Cables rise through the middle of a greased swivel drive, and something has to keep the two apart. Heights are from the lower end of the reducer's carrier.

- Carrier: bore 90.1 mm from 0 to 41, then a shoulder facing up.
- Turret: seat 90 H7 from 195 to 219, open downward, with a flat boss round its mouth at 195 and an 82 mm hole above.
- Between them a hub with a 96 mm bore spins at up to 712 rpm, from 43 to 168.

Carrier and turret are bolted together, so your part sees no rotation against either. It goes in from above through the hub, before the turret is fitted. Both seats have 20° lead-ins, 3 mm long. The grease is not under pressure.

The harness is 50 mm across, twists half a turn each way and is drawn through with its connectors on, so give it all the width you can. Yearly need: 1,000.

The part is a tube sealed at both ends, with nothing to bolt. Its ends are 89.95 mm across and fit the two seats. The body between them is 94 mm, which leaves 1 mm to the spinning hub all round. The body's lower step stands on the carrier's shoulder at 41, and its upper step ends 0.3 mm under the turret's boss, so the turret keeps it captive.

Each end has a groove for a 3 mm O-ring, 4.2 wide, with its floor at 85.2 mm. That squeezes the ring by 18 to 20 %. With the rings on, the ends are about 91 mm across and still pass the hub.

The bore is 80 mm, which leaves 2.6 mm of wall under the grooves. Its edges are rounded to 1.5 mm, because the cables rub there as they twist.

The load is negligible, so I turn it from 6061-T6 tube.

CAD program (FreeCAD, mm):

```python
"""Cable sleeve. The lower end of the reducer's carrier, from which the brief's heights run, lies at z = 127."""

import FreeCAD as App
import Part
from FreeCAD import Vector

PILOT_PLAY = 0.05  # of a reducer or a large spigot in its seat, H7/h7, on the diameter


def undercut(r, floor, start, end):
    """Corners of a groove in a turned profile."""
    return [(r, start), (floor, start), (floor, end), (r, end)]


SWIVEL_DEPTHS = (14, 42, 62, 125, 141)  # of the case's nose, the two faces of its flange, its tail, and the carrier's end
SWIVEL_CORE = [(160, 8), (120.4, 60), (132, 72), (120.4, 100), (90.1, 141)]  # the carrier's bore, from its face: (diameter, depth)
CORD = 3
SWIVEL_FACE_Z = 268
SLEEVE_D, SLEEVE_BORE, SLEEVE_Z, SLEEVE_SEAT_Z = 90, 80, (SWIVEL_FACE_Z - SWIVEL_DEPTHS[4], 346), 322


def ring_groove(r, floor, z):
    """Corners of an O-ring's groove in a turned profile that runs upward."""
    return undercut(r, floor, z - 0.7 * CORD, z + 0.7 * CORD)


SLEEVE_RINGS_Z, SLEEVE_R = (146, 334), (SLEEVE_D - PILOT_PLAY) / 2  # an O-ring at each end keeps the grease from the harness
SLEEVE_BODY_D, SLEEVE_FOOT_Z = 94, SWIVEL_FACE_Z - SWIVEL_CORE[-2][1]  # it stands on the carrier, and the turret keeps it down
SLEEVE = [(SLEEVE_BORE / 2, SLEEVE_Z[0]), (SLEEVE_R, SLEEVE_Z[0]), *ring_groove(SLEEVE_R, 42.6, SLEEVE_RINGS_Z[0]), (SLEEVE_R, SLEEVE_FOOT_Z), (SLEEVE_BODY_D / 2, SLEEVE_FOOT_Z), (SLEEVE_BODY_D / 2, SLEEVE_SEAT_Z - 0.3),
          (SLEEVE_R, SLEEVE_SEAT_Z - 0.3), *ring_groove(SLEEVE_R, 42.6, SLEEVE_RINGS_Z[1]), (SLEEVE_R, SLEEVE_Z[1] - 1), (SLEEVE_BORE / 2, SLEEVE_Z[1] - 1)]


def end_edges(shape, r):
    """The circles of radius r at the two ends of the sleeve."""
    return [e for e in shape.Edges
            if isinstance(e.Curve, Part.Circle) and abs(e.Curve.Radius - r) < 1e-4
            and min(abs(e.Curve.Center.z - z) for z in (SLEEVE_Z[0], SLEEVE_Z[1] - 1)) < 1e-4]


profile = Part.Face(Part.makePolygon([Vector(r, 0, z) for r, z in SLEEVE + SLEEVE[:1]]))
sleeve = profile.revolve(Vector(0, 0, 0), Vector(0, 0, 1), 360)
sleeve = sleeve.makeFillet(1.5, end_edges(sleeve, SLEEVE_BORE / 2))
sleeve = sleeve.makeChamfer(1, end_edges(sleeve, SLEEVE_R))

result = sleeve
Part.show(result)
```
